The rear mounting of a pneumatic lift cylinder turns on a pin. Two of these parts, side by side, connect the bearing tube round that pin to the plate bolted on the cylinder. Measure from the pin's axis.

- Bearing tube: 80 mm outside diameter, 100 mm long, welded to both parts.
- Foot plate: its near face lies 83 mm away, square to the cylinder's axis. It is 84 mm high across the pin.
- The foot's screws have 16 mm heads, centred 55 mm to each side of the middle plane; they must stay free for a key.
- Thrust: 16 kN at most for the pair, always pushing toward the pin.
- Painted indoor machine; 240 parts a year.

The thrust runs straight from the foot to the tube, so a short flat plate in that line is enough. It is laser-cut from 10 mm S355.

Its round end has a 50 mm radius about the pin. The hole is 80.4 mm, so the tube slides in before welding and a ring of almost 10 mm remains. Even if that ring alone carried its share, 8 kN over 2 × 9.8 × 10 mm² would be 41 MPa.

From the ring, two straight tangents run to a flat edge 68 mm long on the foot. That leaves 8 mm of foot at each end for the weld to turn the corner. The pressure along this edge is 8 kN / 680 mm² = 12 MPa.

At 10 mm thick, two plates fit easily between the screws' heads, which begin 47 mm from the middle.

CAD program (FreeCAD, mm):

```python
"""Eye cheek."""

import math
import FreeCAD as App
import Part
from FreeCAD import Vector

WELD_PLAY = 0.4
BOSS_D = 80
CAP_X = 95
FOOT = (136, 84)
FOOT_T = 12
EYE_CHEEK_T = 10

radius = BOSS_D / 2 + 10
x = CAP_X - FOOT_T
y = FOOT[1] / 2 - 8

# The straights run from the corners at the foot tangent to the round
angle = math.atan2(y, x) + math.acos(radius / math.hypot(x, y))
tx, ty = radius * math.cos(angle), radius * math.sin(angle)

outline = Part.Wire([
    Part.LineSegment(Vector(tx, -ty, 0), Vector(x, -y, 0)).toShape(),
    Part.LineSegment(Vector(x, -y, 0), Vector(x, y, 0)).toShape(),
    Part.LineSegment(Vector(x, y, 0), Vector(tx, ty, 0)).toShape(),
    Part.Arc(Vector(tx, ty, 0), Vector(-radius, 0, 0), Vector(tx, -ty, 0)).toShape(),
])
cheek = Part.Face(outline).extrude(Vector(0, 0, EYE_CHEEK_T))
cheek = cheek.cut(Part.makeCylinder((BOSS_D + WELD_PLAY) / 2, EYE_CHEEK_T))

result = cheek
Part.show(result)
```
